The fixed pole of a starter solenoid draws in a steel plunger 25.5 mm across and stops it after 14 mm of travel. Measured from the inner face of the 4 mm end plate that carries the pole, the plunger must stop at 16 mm. The plate's hole is 18.2 mm, and a brass tube of 25.8 mm bore surrounds the pole. A 4 mm spindle slides through it along the axis. The spindle's 7 mm collar rests 6 mm inside the plate's inner face, and on the collar sit a steel spring cup, 11.4 mm across, and a spring that reaches out past the plate. With flat faces the starting pull is about 150 N, which is too little; the plunger's end may be shaped to suit. Seated, the pull reaches 750 N. The product sells 100,000 a year.

More pull at the full gap has to come from the shape. I give the pole a coned nose, 16 mm down to 9 mm over 6 mm, to enter a hollow in the plunger. It shortens the gap at the start, while the flat ring round it still stops the plunger.

Soft C10C steel suits both the flux and cold extrusion. The body is 25.5 mm, an easy fit in the tube. A pocket 12.2 mm wide opens toward the switch and clears the spring cup by 0.4 mm all round; its floor is the collar's stop. From there to the nose's tip, a 4.2 mm bore guides the spindle over 16 mm.

The 18 mm spigot goes through the plate and is staked to a head 20.4 mm across and 0.8 mm high. The seated pull tries to draw the pole out: 750 N on 3.14 x 18 x 0.8 = 45 mm2 is 17 MPa in shear. The pocket leaves 2.9 mm of spigot wall to stake.

The part in OpenSCAD (millimetres):

```openscad
/*
Pole.

z = 0 is the flat face that stops the plunger, and z rises toward the switch: the plate's inner face is at z = 16.
PLATE_AT, POCKET_AT and POLE_AT are measured from the solenoid's mounting face, 60 mm before the plate's inner face.
*/

$fn = 96;
eps = 0.01;

PLATE_AT = 60;
PLATE_T = 4;
POLE_D = 25.5;
POLE_L = 16;
POLE_SPIGOT = 18;
POLE_HEAD = 20.4;
HEAD_FILLET = 0.5;
CONE_D = 16;
CONE_TIP = 9;
CONE_L = 6;
POCKET_D = 12.2;
POCKET_AT = 54;
STAKE_H = 0.8;
POLE_AT = PLATE_AT - POLE_L;
SPINDLE_BORE = 4.2;

// From the nose to the spigot's top.
function pole_profile(spigot_top) = [
    [0, -CONE_L], [CONE_TIP / 2, -CONE_L], [CONE_D / 2, 0], [POLE_D / 2 - 0.4, 0], [POLE_D / 2, 0.4],
    [POLE_D / 2, POLE_L], [POLE_SPIGOT / 2, POLE_L], [POLE_SPIGOT / 2, spigot_top]
];

top = POLE_L + PLATE_T;
floor = POCKET_AT - POLE_AT;
head = [
    [POLE_HEAD / 2, top],
    for (a = [0 : 7.5 : 90])
        [POLE_HEAD / 2 - HEAD_FILLET * (1 - cos(a)), top + STAKE_H - HEAD_FILLET * (1 - sin(a))],
    [POCKET_D / 2, top + STAKE_H]
];

difference() {
    rotate_extrude()
        polygon(concat(pole_profile(top), head, [[POCKET_D / 2, floor], [0, floor]]));
    translate([0, 0, -CONE_L - eps])
        cylinder(d = SPINDLE_BORE, h = CONE_L + floor + 2 * eps);
}
```
